Design the starboard bait holder of a radio-controlled boat. It carries up to 1 kg of wet bait with a rig, and tips outboard through 100 degrees to drop it.

It turns with an 8 mm rod that runs fore and aft. Measure from the rod's axis at the well's aft end:

- Two M3 screws cross the rod at 49 and 201 forward. With the holder shut they rise inboard at 27 degrees.
- Saddles on the rod put the holder's outer face 5.2 from the axis, square to those screws.
- Well floor: 16 below the axis, 228 long; the ends lean out 3 degrees.
- Well's inner wall: foot 66 inboard, leaning 20 degrees toward the centreline.
- Deck top: 35 above the axis. Shut, the holder rests on it.
- Boat's side: 33 outboard.

It sees sun, rain and sticky bait. We build 300 boats a year, each with a port holder too.

Sticky bait leaves best from a smooth tub with sloping walls, and those slopes also suit vacuum forming. The hopper is formed from 3 mm sheet, to a mean wall of 2.1. Plain ABS turns brittle in the sun, so the sheet is ABS with a co-extruded ASA cap on both faces, 3 mm in all. The well is open outboard, so the sun also reaches the outside of the outer wall, which carries the screws.

The mouth is 92 x 219 and the depth 44. That gives 0.68 litre to the rim, so a full kilogram has to be heaped.

The outer wall leans 29 degrees. Shut, the rim tilts 2 degrees up outboard, which sets this wall square to the cross screws. Tipped by 100 degrees, it becomes a chute that falls at 37 degrees. The inner wall leans 17 degrees and the ends 10. Inside corners of 2.6 leave little for bait to cling to.

A flat rim of 121 x 258 covers the well's ends, and its inner edge rests on the deck as the stop. Only the two 3.4 screw holes are off centre lengthwise, so the same forming tool serves both sides of the boat.

The part in CadQuery (millimetres):

```python
"""Starboard hopper.

The origin is the middle of the mouth, level with the rim's top: 33.3 inboard of the brief's datum, 115 forward of it and 39.4 above it.
x points outboard, y forward and z up, square to the rim; on the boat, shut, all this is tilted 2 degrees, up outboard.
HOPPER_Y and CROSS_Y are measured along the boat, from 71 aft of the brief's datum.
"""

import math
import cadquery as cq


def sin(angle):
    return math.sin(math.radians(angle))


def cos(angle):
    return math.cos(math.radians(angle))


def tan(angle):
    return math.tan(math.radians(angle))


HOPPER_WALL = 2.1  # mean wall after forming, with the ASA cap on both faces
M3_CLEAR = 3.4
HOPPER_Y = 186
RIM_W, RIM_L, RIM_R, MOUTH_W, MOUTH_L, HOPPER_DEPTH, HOPPER_R = 121, 258, 9, 92, 219, 44, 2.6
INNER_SLOPE, OUTER_SLOPE, END_SLOPE = 17, 29, 10
CROSS_DEPTH = 37
CROSS_Y = (120, 272)
CROSS_SEAT = cq.Plane(
    origin=(MOUTH_W / 2 - CROSS_DEPTH * tan(OUTER_SLOPE), 0, -CROSS_DEPTH),
    xDir=(0, 1, 0),
    normal=(-cos(OUTER_SLOPE), 0, sin(OUTER_SLOPE)),
)


def hopper_body(t):
    """The room for the bait and all above the rim, grown by t."""
    sections = []
    for z in (-HOPPER_DEPTH - t, 5):
        outer, inner, end = (
            size / 2 + t / cos(slope) + z * tan(slope)
            for size, slope in ((MOUTH_W, OUTER_SLOPE), (MOUTH_W, INNER_SLOPE), (MOUTH_L, END_SLOPE))
        )
        sections.append(
            cq.Workplane("XY", origin=(0, 0, z))
            .moveTo((outer - inner) / 2, 0)
            .rect(outer + inner, 2 * end)
            .val()
        )
    tub = cq.Workplane(obj=cq.Solid.makeLoft(sections, True)).edges("not >Z").fillet(HOPPER_R + t)
    above = cq.Workplane("XY", origin=(0, 0, -t)).box(RIM_W + 30, RIM_L + 30, 20, centered=(True, True, False))

    # the inside corner where the walls meet the rim
    mouth = cq.selectors.BoxSelector(
        (-RIM_W / 2, -RIM_L / 2, -t - 0.1),
        (RIM_W / 2, RIM_L / 2, -t + 0.1),
    )
    return tub.union(above).edges(mouth).fillet(HOPPER_R - t)


side = 1

rim = (
    cq.Workplane("XY", origin=(0, 0, 1))
    .rect(RIM_W, RIM_L)
    .extrude(-(HOPPER_DEPTH + 10))
    .edges("|Z")
    .fillet(RIM_R)
)

cross_holes = (
    cq.Workplane(CROSS_SEAT)
    .pushPoints([(side * (y - HOPPER_Y), 0) for y in CROSS_Y])
    .circle(M3_CLEAR / 2)
    .extrude(3 * HOPPER_WALL / 2, both=True)
)

result = hopper_body(HOPPER_WALL).cut(hopper_body(0)).intersect(rim).cut(cross_holes)
```
